- A ceiling hoist lifts a full wafer box by this piece, with 90 N including its start.
- Datum: z = 0 at the box's foot plane, origin on the wafer axis, y to the rear.
- Hoist side, to SEMI E47.1: 142 mm square, top at z = 337, gripped from below along its edges. A centring cone of 90 degrees, 35 across at the top, lies on the axis. Each edge has a V notch, 10 wide and 5 deep, at its middle.
- Box side: roof ribs with tops at z = 319, the innermost at x ±47. Four hooks at x ±38 to ±41, y -14 and 34, each 16 long, with lips reaching in to x ±31 and undersides at z = 322. The piece is set down 21 behind its place, slid forward, and must lock and release by hand.
- No metal; washed; up to 70 °C.
- Yearly need: 100,000.

The grippers need free room under the edges and the hooks need a floor 15 mm below the top. That gives a square hat: a brim, a neck 102 mm square, and a 3 mm floor that slides under the hooks and rests on the ribs.

The brim overhangs the neck by 20 mm. Lifted at two edges, each side takes 45 N, or 900 N mm at the neck. On 102 x 3 mm that is 6 MPa, low for PC, and a turned-down edge 8 mm deep stiffens it further.

Injection moulding suits the hat, as it opens both ways: the core fills the underside of the brim, and the cavity forms the inside of the neck and the cone. The cone stands on its own tube from the floor, so its wall stays thin.

Two fingers, 2 mm thick and 21 mm long, snap in front of the first pair of hooks. Thumb tabs inside the neck spread them again.

CAD program (build123d, mm):

```python
"""Robotic flange. A square hat whose brim the hoist grips, with a centring cone."""

from math import radians, tan
from build123d import *

SHEET = 3
DRAFT = 0.6
HEIGHT = 337
LUG_X = 38
LUG_L = 16
LIP = 7
SHIFT = 21
ROOF_LUGS = (-14, 34)
FLANGE, BRIM, NECK, NECK_Z, CONE_R = 142, 8, 102, 322, 17.5  # robotic flange, 142 square to SEMI E47.1
SIDES = (1, -1)


def frustum(start, end):
    """A drafted block between two level rectangles, each (x0, x1, y0, y1, z)."""
    (x0, x1, y0, y1, z0), (u0, u1, v0, v1, z1) = sorted([(*sorted(r[:2]), *sorted(r[2:4]), r[4]) for r in (start, end)], key=lambda r: r[4])
    with BuildPart() as part:
        with Locations(Pos(x0, y1, z0) * Rot(X=90)):
            add(Solid.make_wedge(x1 - x0, z1 - z0, y1 - y0, u0 - x0, y1 - v1, u1 - x0, y1 - v0))
    return part.part


def block(x0, x1, y0, y1, z0, z1, draft=1):
    """A rib, boss or pocket that narrows from z0 to z1."""
    d = abs(z1 - z0) * tan(radians(draft))
    (x0, x1), (y0, y1) = sorted((x0, x1)), sorted((y0, y1))
    return frustum((x0, x1, y0, y1, z0), (x0 + d, x1 - d, y0 + d, y1 - d, z1))


def keyholes(rows):
    """Windows for the hooks, each with a slot; in the first row a barbed finger snaps in front of the stem."""
    lip, out, stem, front = LUG_X - LIP - 0.5, LUG_X + SHEET + 0.1, LUG_L / 2, -LUG_L / 2 - SHIFT - 0.5
    finger = [(out, -stem - 4), (out - 0.9, -stem - 0.8), (out - 0.9, -stem - 0.2), (out + 2, -stem - 0.2), (out + 2, front),
              (out + 4, front), (out + 4, 1.5 - stem), (out, 1.5 - stem)]
    slot = [(out, stem), (LUG_X - 0.1, stem), (LUG_X - 0.1, -stem), (lip, -stem), (lip, front), (out, front)]
    with BuildSketch() as sketch:
        for y, points in zip(rows, (slot + finger, slot)):
            with Locations((0, y)):
                Polygon(*points, align=None)
        mirror(about=Plane.YZ)
    return sketch.sketch


def thumb_tabs(rows, z0, z1):
    """Two thumbs spread the fingers by these, and slide the piece off."""
    out, end = LUG_X + SHEET + 0.1, rows[0] - LUG_L / 2 - 0.2
    return [block(s * out, s * (out + 2), end - 7, end, z0, z1) for s in SIDES]


floor = NECK_Z - SHEET
with BuildPart() as part:
    for inset, z, mode in ((0, HEIGHT, Mode.ADD), (2.5, HEIGHT - SHEET, Mode.SUBTRACT)):
        with BuildSketch(Plane.XY.offset(z)):
            RectangleRounded(FLANGE - 2 * inset, FLANGE - 2 * inset, 6 - inset)
            with PolarLocations(FLANGE / 2, 4):
                Rectangle(7 + 2 * inset, 7 + 2 * inset, rotation=45, mode=Mode.SUBTRACT)
        extrude(amount=-BRIM, taper=-1 if inset else 1, mode=mode)
    for size, z0, z1, mode in ((NECK, HEIGHT - 1, floor, Mode.ADD), (NECK - 2 * SHEET, HEIGHT, NECK_Z, Mode.SUBTRACT)):
        with BuildSketch(Plane.XY.offset(z0)):
            RectangleRounded(size, size, size / 2 - 45)
        extrude(amount=z1 - z0, taper=DRAFT, mode=mode)
    with BuildSketch(Plane.XY.offset(NECK_Z)):
        add(keyholes(ROOF_LUGS))
        Circle(CONE_R + 3.5)
    extrude(amount=-SHEET, mode=Mode.SUBTRACT)
    add(thumb_tabs(ROOF_LUGS, NECK_Z, NECK_Z + 6))
    with BuildSketch(Plane.XZ):
        cone = [(5.5, 0), (0, 0), (-11.5, -11.5), (-11.5, -14), (-9.8, -14), (1.2, -SHEET), (2.6, -SHEET)]
        Polygon((CONE_R + 3, floor), (CONE_R + 6, floor), *[(CONE_R + r, HEIGHT + z) for r, z in cone], align=None)
    revolve(axis=Axis.Z)

result = part.part
```
